Where the mains cord enters the crawler, its sheath must be held so that a tug never reaches the supply's terminals. Design the lower half of that anchorage.

It stands on the top edge of a side rail, which is 10 mm wide. Datum: the middle of that edge. The rail has two M3 threads, 6.5 mm either side of the datum along its length. The cord is 7 mm thick and crosses the rail at right angles, its centre 15 mm up. A cap with the same screw spacing comes down from above; its underside stops 0.6 mm above the cord's centre, and its long screws pass through your part into the rail.

The worst tug is the full drag of the tether, 25 N along the cord. Dry and dusty; 20 a year.

Twenty small insulating blocks a year do not pay for a mould, so the post is printed in PA12 powder, groove up.

Its foot is 10 × 21 mm, as wide as the rail and long enough for both screws in 3.4 mm holes. It is 14.4 mm high. With the cap's face 0.6 mm above the cord's centre, that leaves a 1.2 mm gap, which is the squeeze the screws can give before the halves meet.

The groove matches the 7 mm sheath. Two ribs, 0.4 mm high and 1.5 mm wide, 5 mm apart, bite into it, so the grip does not rest on friction alone.

A 25 N tug acts 15 mm up and tries to tip the post over the rail's edge: 25 × 15 / 5 = 75 N, shared by two M3 screws, which is little for them. The grip on the sheath itself should be proved with a pull test.

CAD program (build123d, mm):

```python
"""Cord post."""

from build123d import *

BEAM_T = 8
BEAM_Z = 71
RAIL_T = 10
RAIL_Z1 = BEAM_Z + BEAM_T
TETHER_D = 7
CLAMP_GAP = 1.2
GRIP_RIB, GRIP_RIB_W, GRIP_PITCH = 0.4, 1.5, 5  # ribs that bite into a sheath
CORD_Z = 94
CORD_L = 21
CORD_SCREW_Y = 6.5
CLEAR = {2.5: 2.7, 3: 3.4, 4: 4.5, 5: 5.5}


def make_cable_way(length, ribs):
    """The room for a sheath along z, less the ribs that grip it."""
    with BuildPart() as way:
        Cylinder(TETHER_D / 2, length)
        with BuildSketch(Plane.XZ):
            with Locations((TETHER_D / 2, 0)), GridLocations(0, GRIP_PITCH, 1, ribs):
                Rectangle(2 * GRIP_RIB, GRIP_RIB_W)
        revolve(axis=Axis.Z, mode=Mode.SUBTRACT)
    return way.part


reach = CORD_Z - RAIL_Z1

way = make_cable_way(RAIL_T, 2)
with BuildPart() as jaw:
    with BuildSketch():
        RectangleRounded(RAIL_T, CORD_L, 2)
        with Locations((0, -CORD_SCREW_Y), (0, CORD_SCREW_Y)):
            Circle(CLEAR[3] / 2, mode=Mode.SUBTRACT)
    extrude(amount=reach - CLAMP_GAP / 2)
    with Locations((0, 0, reach)):
        add(way, rotation=(0, 90, 0), mode=Mode.SUBTRACT)

result = jaw.part
```
